Your part ends the forearm tube of a robot arm and ties it to a cast elbow. It is the forearm's most heavily loaded joint: 140 N m of bending at peak.

Datum is the mouth of the elbow's seat, whose rim is 88 mm across. The seat is a bore of 77.2 mm, 7 mm deep, with a flat floor that is open inside 48 mm. Its mouth is coned out to 78.4 mm over the first 1.5 mm, to lead an O-ring in. Eight M4 threads, 9 mm deep, lie in the floor on a 60 mm circle, from 22.5°, with a hole for a 3 mm pin at 0° on the same circle.

On the other side an aluminium tube, 82.55 mm outside and 76.2 mm inside, starts 8 mm from the datum. A wire bundle needs a clear way of 40 mm through the middle. The seat must be watertight with 2 mm O-ring cord. Plan for 500 a year.

Bending of 140 N m wants a broad face clamped hard, so I put a 7 mm floor on the elbow's floor and draw it down with eight M4 screws along the tube. The collar outside stays 0.2 mm off the elbow's rim, which makes sure that the floors meet first.

It is turned from thick 6061-T6 tube, since every surface but the holes is round. The part that enters the seat is 77.12 mm across and has a groove for the O-ring.

The forearm tube is bonded over a sleeve 25 mm long, with a 0.15 mm glue gap all round. At peak the glue sees 140 N m / (π × 37.95² × 25) = 1.2 MPa. The sleeve is 3 mm thick and leaves 1.4 mm beside the M4 heads, so a long key still reaches them down the tube. The 48 mm bore clears the wires, and the pressed pin sets the angle.

The part in CadQuery (millimetres):

```python
"""Forearm root flange. Screwed to the elbow piece before the tube is bonded on; a long key still reaches the screws through the tube."""

import math
import cadquery as cq

SEAM_PLAY = 0.08
PIN_PRESS = 0.02
KEY_PIN = 3
GLUE_GAP = 0.15  # all round a flange in its tube
LAP, COLLAR = 25, 8  # tube flanges: bonded length and collar
TUBE_WALL = 3.175
ROOT = dict(socket=7, gap=0.2, way=24, screw=4, screws=8, screw_r=30)
CLEAR = {3: 3.4, 4: 4.5, 5: 5.5, 6: 6.6, 8: 9}
CORD_GROOVE = 2.5
CORD_ROOM, SEAM_LAND = 1.6, 1.5  # a seam's O-ring as squeezed, and from its groove to the socket's floor
NOSE = 0.9
SMALL = dict(d=88, socket_wall=4.5)  # J4 to J6
FORE_TUBE_D = 82.55


def broken(profile):
    """The corners (r, z) of a profile; a third number chamfers that corner."""
    corners = []
    for before, here, after in zip(profile[-1:] + profile[:-1], profile, profile[1:] + profile[:1]):
        if len(here) == 2:
            corners.append(here)
            continue
        for other in (before, after):
            step = here[2] / math.dist(here[:2], other[:2])
            corners.append((here[0] + (other[0] - here[0]) * step, here[1] + (other[1] - here[1]) * step))
    return corners


def root_flange_profile():
    r = SMALL["d"] / 2
    nose_r = r - SMALL["socket_wall"] - NOSE
    lap, pilot = FORE_TUBE_D / 2 - TUBE_WALL - GLUE_GAP, nose_r - SEAM_PLAY / 2
    way, bottom, gap = ROOT["way"], -ROOT["socket"], ROOT["gap"]
    # The O-ring's groove in the end that enters the seat
    groove_r, groove_z = nose_r - CORD_ROOM, bottom + SEAM_LAND
    return [
        (way, bottom, 0.5), (pilot, bottom, 0.5),
        (pilot, groove_z), (groove_r, groove_z), (groove_r, groove_z + CORD_GROOVE), (pilot, groove_z + CORD_GROOVE),
        (pilot, gap), (r, gap, 0.3), (r, 2), (FORE_TUBE_D / 2, COLLAR),
        (lap, COLLAR), (lap, COLLAR + LAP, 0.8), (lap - 3, COLLAR + LAP, 0.3), (lap - 3, 0), (way, 0, 0.5),
    ]


flange = (
    cq.Workplane("XZ")
    .polyline(broken(root_flange_profile()))
    .close()
    .revolve(360, (0, 0, 0), (0, 1, 0))
)
flange = (
    flange.copyWorkplane(cq.Workplane("XY"))
    .polarArray(ROOT["screw_r"], 180 / ROOT["screws"], 360, ROOT["screws"])
    .hole(CLEAR[ROOT["screw"]])
)
flange = (
    flange.copyWorkplane(cq.Workplane("XY"))
    .pushPoints([(ROOT["screw_r"], 0)])
    .hole(KEY_PIN - PIN_PRESS)
)

result = flange
```
